Bearing for the root shaft of a falling arm. The shaft swings through 90 degrees, a few dozen times in all, indoors and lightly greased.

- Housing: a leg 6 mm thick with a bore reamed to 8 mm, its mouths chamfered 0.3 mm. Two such legs stand 108 mm apart, each with one bearing.
- Shaft: 5.9 mm, hardened and ground.
- The legs are only screwed on by their ends, and either may stand 1.5 degrees askew. The shaft must still turn freely.
- One face of the arm runs 2.2 mm from the leg and should rub on the bearing, not on the leg.
- Load: up to 30 N at rest, and about 200 N for a moment as the arm lands.

Two a year.

The misaligned legs decide the bore. A 6 mm bore along the whole length would pinch the shaft at both ends, so only a land 3 mm long is reamed to 6 mm, and the rest is relieved to 6.5 mm. With 0.1 mm play the shaft can tilt by 0.1 / 3, or 1.9 degrees, which covers the 1.5.

The short land still carries the load. At the landing it sees 200 / (5.9 × 3) = 11 N/mm², modest for phosphor bronze on a hardened shaft.

Outside it is 8.03 mm for a press fit, with a tapered lead at the end that enters first. The body is as long as the leg is thick. A flange, 11 mm across and 2 mm thick, takes the arm's side face and leaves 0.2 mm of play.

It is turned from bar, with bore, relief and outside cut in one chucking so that they run true. The flange is faced in a second. Pressing the bush in can close its bore by up to the 0.03 mm of interference, and 0.07 / 3 is only 1.3 degrees, short of the 1.5. So the land is reamed to 6 mm once more when the bush sits in its leg, which restores the 0.1 mm play.

CAD program (build123d, mm):

```python
"""Bush."""

from build123d import *

EDGE = 0.3  # lead-in chamfers
BEARING_T = 6
BUSH_D, BUSH_PRESS, BUSH_FLANGE_D, BUSH_FLANGE_T = 8, 0.03, 11, 2
BUSH_LAND, BUSH_RELIEF_D = 3, 6.5  # the short land lets a leg stand 1.5 degrees askew
SHAFT_D = 6
BUSH_PROFILE = [((BUSH_D + BUSH_PRESS) / 2 - EDGE, BEARING_T), ((BUSH_D + BUSH_PRESS) / 2, BEARING_T - 2 * EDGE), ((BUSH_D + BUSH_PRESS) / 2, 0),
                (BUSH_FLANGE_D / 2, 0), (BUSH_FLANGE_D / 2, -BUSH_FLANGE_T)]
BUSH_BORE = [(SHAFT_D / 2 + EDGE, -BUSH_FLANGE_T), (SHAFT_D / 2, EDGE - BUSH_FLANGE_T), (SHAFT_D / 2, EDGE - BUSH_FLANGE_T + BUSH_LAND),
             (BUSH_RELIEF_D / 2, EDGE - BUSH_FLANGE_T + BUSH_LAND + 0.15), (BUSH_RELIEF_D / 2, BEARING_T)]
profile = [*BUSH_PROFILE, *BUSH_BORE]

with BuildPart() as part:
    with BuildSketch(Plane.XZ):
        Polygon(*profile, align=None)
    revolve(axis=Axis.Z)

result = part.part
```
